This upright wall bounds the ball intake on the left, as seen from in front of the robot, and carries shaft ends. One is needed. Places are (rearward, up) in mm from the floor under the frame's middle.

- Welded frame: front wall at -477, 127 to 308 high; cross tube at -85, 130 to 155 high; motor shelf outside, -335 to -305, 161 to 167 high.
- Intake axle at (-440, 218), held by an M8 screw. Its outer carrier has M5 threads at (-457, 186), (-457, 159), (-413, 174), (-411, 248), (-433, 133).
- Bearing and rail, M5: (-380, 264), (-354, 288).
- 10 mm shaft through at (-276, 62); bearing M5 at (-289, 50), (-263, 75).
- Rear rail, M5: (-158, 174), (-136, 194).
- M4 screw with lock nut: (-304, 76).
- A 63.5 mm drive motor crosses at (-197, 134) and is fitted from below.

Loads are belt pulls of a few hundred newtons, in the wall's plane. Through the rails it also bears up to half of the tower and turret above, which weigh about 15 kg together. Stay 20 above the floor.

The bearings sit on the wall's inner face and the rails on its outer, but belts and weight both pull along it, so a flat plate is enough. Its half of the tower and turret, 7.5 kg or 74 N, is small beside the belts' pull. I cut it by laser from 3 mm 5052-H32, which welds well to the front wall, shelf and cross tube.

The outline follows the shafts. It is full height at the front, dips to about 32 above the floor round the low shaft, and narrows to a tail at the cross tube. Large radii join these stretches.

The drive motor gets an open notch 70 wide, running down and rearward from its axis. That leaves 3.25 round the 63.5 body and lets the motor in from below.

The low shaft passes a 12 hole with 1 clearance all round, since its own bearing locates it. M5 screws get 5.5 holes. The axle's M8 screw passes through an upright slot 9 wide, and the bolted carrier fixes its height. There is also one 4.5 hole at (-304, 76).

CAD program (build123d, mm):

```python
"""Left inner plate, drawn flat: x runs rearward and y up from the brief's datum, z inward from the outer face."""

import math
from build123d import *

SHEET = 3
CLEAR = {3: 3.4, 4: 4.5, 5: 5.5, 6: 6.6, 8: 9}  # clearance holes
FRAME_Y = 480
WALL_Y = SHEET - FRAME_Y
BELLY = 127
BOX_TOP = 308
TRAY_Z = BELLY + SHEET
TRAY_FRONT = -85
INNER_SCREW = (-304, 76)
FRONT_AXLE = -254
WHEEL_R = 76.2
MODULE = 1.27
PINION_TEETH = 14
GEAR_TEETH = 50
GEAR_CENTRES, GEAR_SLOPE = MODULE * (PINION_TEETH + GEAR_TEETH) / 2, 45
DRIVE_MOTOR_D = 63.5
SHAFT = 10
ROLLER_Y = -440
SLOT_FROM, SLOT_TO = 164, 256
CARRIER_BOLTS = ((-457, 186), (-457, 159), (-413, 174), (-411, 248), (-433, 133))
SLOPE, LOW_Y, LOW_Z, REAR_N = 43.5, -367, 276, -218
BOTTOM_S = -81
REAR_RAIL_BOLTS = (81, 111)
FLANGE_BOLTS = 36


def polar(radius, angle, centre=(0, 0)):
    return centre[0] + radius * math.cos(math.radians(angle)), centre[1] + radius * math.sin(math.radians(angle))


def either(middle, apart):
    return middle - apart / 2, middle + apart / 2


def tower(s, n=0):
    """Rearward and up: a point s along the rails' slope from the middle of the upper bearing, and n square to it."""
    return polar(n, SLOPE + 90, polar(s, SLOPE, (LOW_Y, LOW_Z)))


def gear_train(axle, stage):
    """Rearward and up: the wheel's axle (0), the gear shaft between (1) and the drive motor (2), which leans toward the frame's middle."""
    return polar(stage * GEAR_CENTRES, GEAR_SLOPE if axle < 0 else 180 - GEAR_SLOPE, (axle, WHEEL_R))


BOTTOM_SHAFT = tower(BOTTOM_S, REAR_N)


def rounded_path(corners, close):
    """Lines and arcs through corners (x, y) or (x, y, radius)."""
    points, stops = [Vector(c[0], c[1]) for c in corners], []
    for k, (point, corner) in enumerate(zip(points, corners)):
        if len(corner) < 3:
            stops.append([point])
            continue
        back, on = (points[k - 1] - point).normalized(), (points[(k + 1) % len(points)] - point).normalized()
        half = math.acos(back.dot(on)) / 2
        leg = corner[2] / math.tan(half)
        stops.append([point + back * leg, point + (back + on).normalized() * (corner[2] / math.sin(half) - corner[2]), point + on * leg])
    edges = [Edge.make_three_point_arc(*stop) for stop in stops if len(stop) == 3]
    return edges + [Edge.make_line(a[-1], b[0]) for a, b in zip(stops, stops[1:] + stops[:close]) if (a[-1] - b[0]).length > 1e-6]


def outline(*corners, mode=Mode.ADD):
    """In a sketch: a polygon whose corners may have a radius."""
    add(Face(Wire(rounded_path(corners, True))), mode=mode)


def holes(diameter, centres):
    """In a sketch: round holes."""
    with Locations(*centres):
        Circle(diameter / 2, mode=Mode.SUBTRACT)


def inner_plate_sketch():
    motor = gear_train(FRONT_AXLE, 2)
    outline(
        (WALL_Y, BELLY), (-442, 111, 40), (-405, 101, 40), (-346, 79, 30), (-282, 8, 42), (-218, 94, 8), motor, (-160, TRAY_Z), (TRAY_FRONT, TRAY_Z),
        (TRAY_FRONT, 185, 10), (-120, 212, 15), (-160, 203, 30), (-222, 219, 60), (-289, 255, 60), (-350, BOX_TOP, 30), (WALL_Y, BOX_TOP))
    with Locations(polar(30, -45, motor)):
        SlotCenterToCenter(60, DRIVE_MOTOR_D + 6.5, -45, mode=Mode.SUBTRACT)  # the drive motor's way in
    holes(SHAFT + 2, [BOTTOM_SHAFT])
    holes(CLEAR[5], [tower(s) for s in either(0, FLANGE_BOLTS)] + [tower(s, REAR_N) for s in (*either(BOTTOM_S, FLANGE_BOLTS), *REAR_RAIL_BOLTS)])


with BuildPart() as plate:
    with BuildSketch():
        inner_plate_sketch()
        SlotCenterPoint((ROLLER_Y, (SLOT_FROM + SLOT_TO) / 2), (ROLLER_Y, SLOT_TO), CLEAR[8], mode=Mode.SUBTRACT)  # the screw of the roller's axle passes here
        holes(CLEAR[5], CARRIER_BOLTS)
        holes(CLEAR[4], [INNER_SCREW])
    extrude(amount=SHEET)

result = plate.part
```
